- Two aluminium plates of a drive housing are drawn together by an M4 screw near their rear edge. This piece keeps them 32 mm apart there.
- Both plates have flat lands 12 mm across round the screw.
- The screw's clamping force is about 4 kN.
- A cover's wall stands 7 mm from the screw's axis.
- It is put in loose while the housing is open, and either end may face up.
- Dry inside, close to a motor.
- 240 a year.

The piece is a plain tube in compression: 32 mm long, 8 mm outside, with a 4.5 mm bore that clears the screw.

Chamfers of 0.3 mm on the outer edges leave an end face of 7.4 mm outside, or 27 mm². At 4 kN that is about 148 MPa. 6061-T6 yields near 275 MPa, so steel isn't needed.

At 8 mm it lies wholly on the 12 mm lands, even when it shifts on the screw, and keeps 3 mm from the cover's wall. It is turned from bar. Both ends are alike, so it can't go in the wrong way round.

The part in CadQuery (millimetres):

```python
"""Spacer M4."""

import cadquery as cq

MODULE_T = 60
PLATE_T = 14
OUTER_Z = MODULE_T - PLATE_T
CLEAR = {2.5: 2.9, 3: 3.4, 4: 4.5, 5: 5.5, 6: 6.4, 8: 8.4, 10: 10.2}


def make_spacer(size):
    """Stands between the side plates, round a screw."""
    return (
        cq.Workplane("XY")
        .circle(size / 2 + 2)
        .extrude(OUTER_Z - PLATE_T)
        .faces("<Z or >Z")
        .edges()
        .chamfer(0.3)
        .faces(">Z")
        .workplane()
        .hole(CLEAR[size])
    )


result = make_spacer(4)
```
